- Closes the outward side of the lower half of a hollow sensor mast, and roofs it where the mast steps back under a laser scanner.
- Datum: middle of the mast's foot. The front stands 55 mm out; the step's top is 226 mm up.
- The mast's side walls are 2 mm sheet, 76 mm from the centre. They end 41 mm out and 223.8 mm up.
- An upright bracket starts 193 mm up, passes behind the step's edge and rises above it. Its face stands 14 mm out and is flat to 68 mm each side of the centre, where it rounds back at a radius of 6 mm. It is bedded in sealant.
- A signal lamp with a 22 mm neck sits on the front's centre line, 155 mm up.
- Water that gets into the mast must run out at the foot.
- Rain, sun, 3 g jolts; the scanner's weight goes to the bracket.
- 200 a year.

Rain falls on the step, so the edge between step and front should have no open joint. I fold both from one 2 mm sheet of 5052. The step turns in at 90° and stops 0.15 mm short of the bracket, which leaves a line for the sealant. At the bracket's two rounded corners the gap opens to 6 mm; the sealant must fill these three-cornered holes too, or rain runs into the mast.

At each side a strip folds back by 45° and meets the mast's side wall. These bevels stiffen the 123 mm wide face and put the long welds beside the walls, away from the lamp. The corners where bevels and step meet are welded shut.

The lamp's hole is 22.3 mm. At the bottom edge, two notches 10 mm wide and 3 mm high, 40 mm each side of the middle, let water out. The sheet is laser cut, folded and tumbled, then welded to the mast and coated with it.

The model, in build123d:

```python
"""Mast front."""

import math
from build123d import *

PANEL_HOLE = 22.3
TAN_HIP = math.tan(math.radians(22.5))
MAST_T = 2
MAST_HALF = 76
MAST_OUT = 55
MAST_OUT_CORNER = 13
MAST_STEP = 226
BOND_LINE = 0.15
SCANNER_FACE = 14
BEACON_Z = 155
CUT = Mode.SUBTRACT
DOWN = (Align.CENTER, Align.CENTER, Align.MAX)
X = Vector(1, 0, 0)
Y = Vector(0, 1, 0)
ROOT2 = math.sqrt(2)


def face_at(origin, normal, x=None):
    return Plane(origin, x_dir=x, z_dir=normal)


def corners(x, y):
    return [(-x, -y), (x, -y), (x, y), (-x, y)]


def both_sides(half):
    """An outline from its right half."""
    return [*half, *[(-p[0], *p[1:]) for p in reversed(half)]]


def outline(points):
    """A flat face through (x, y) corners; a third number rounds that corner."""
    spots, arcs = [Vector(*p[:2]) for p in points], []
    for k, p in enumerate(spots):
        r = points[k][2] if len(points[k]) > 2 else 0
        a, b = (spots[k - 1] - p).normalized(), (spots[(k + 1) % len(spots)] - p).normalized()
        half = math.acos(max(-1, min(1, a.dot(b)))) / 2
        arcs.append((p + a * r / math.tan(half), p + (a + b).normalized() * (r / math.sin(half) - r), p + b * r / math.tan(half)) if r else (p,))
    edges = []
    for arc, following in zip(arcs, arcs[1:] + arcs[:1]):
        if len(arc) == 3:
            edges.append(Edge.make_three_point_arc(*arc))
        if (following[0] - arc[-1]).length > 1e-6:
            edges.append(Edge.make_line(arc[-1], following[0]))
    return Face(Wire(edges))


def oblong(w, h, r=0, x=0, y=0):
    return [(x + a, y + b, r) for a, b in corners(w / 2, h / 2)]


def slab(plane, shape, thickness, mode=Mode.ADD):
    extrude(plane * (outline(shape) if isinstance(shape, list) else shape), amount=thickness, dir=plane.z_dir, mode=mode)


def holes(plane, points, d, depth):
    with Locations(*[plane.location * Pos(*p) for p in points]):
        Cylinder(d / 2, depth, align=DOWN, mode=CUT)


def setback(angle, t, r=None):
    return ((r or t) + t) * math.tan(math.radians(angle) / 2)


def fold(plane, a, b, angle, t, r=None):
    """Bends sheet, which lies above the plane and left of the edge a to b, up (or down, if the angle is negative). Gives the plane of the flange: x along the bend from its middle, y away from it."""
    a, b, r = plane.from_local_coords(a), plane.from_local_coords(b), r or t
    along, up = (a - b).normalized(), plane.z_dir
    axis = Axis(a + up * (t + r if angle > 0 else -r), along if angle > 0 else -along)
    revolve(Face(Wire.make_polygon([a, b, b + up * t, a + up * t])), axis, abs(angle))
    middle = Vertex((a + b) / 2).rotate(axis, abs(angle))
    return Plane(Vector(middle), x_dir=along, z_dir=up.rotate(Axis((0, 0, 0), along), angle))


MAST_OUTER = face_at((MAST_OUT, 0, 0), X, Y)

t, back = MAST_T, setback(45, MAST_T)
half, tall, outer = MAST_HALF - MAST_OUT_CORNER - back, MAST_STEP - 2 * t, face_at((MAST_OUT, 0, 0), -X, -Y)
high, wall, wing = tall - 3, MAST_STEP - t - 0.2, MAST_OUT_CORNER * ROOT2 - back - t * TAN_HIP
with BuildPart() as front:
    slab(outer, oblong(2 * half, tall, y=tall / 2), t)
    for s in (1, -1):
        slab(fold(outer, *[(s * half, 0), (s * half, high)][::s], 45, t),
             [(s * high / 2, 0), (s * high / 2, wing), (s * (high / 2 - wall), wing), (s * (high / 2 - wall), 1), (-s * high / 2, 1), (-s * high / 2, 0)], t)
    step = fold(outer, (half - 3, tall), (3 - half, tall), 90, t)
    slab(step, both_sides([(half - 3, 0), (half - 3, 0.5), (half + 5, 0.5), (MAST_HALF, MAST_OUT_CORNER - 2 * t), (MAST_HALF, MAST_OUT - SCANNER_FACE - 2 * t - BOND_LINE, 2)]), t)
    for y in (-40, 40):  # drains
        slab(outer, oblong(10, 6, 2, y), t, CUT)
    holes(MAST_OUTER, [(0, BEACON_Z)], PANEL_HOLE, t)

result = front.part
```
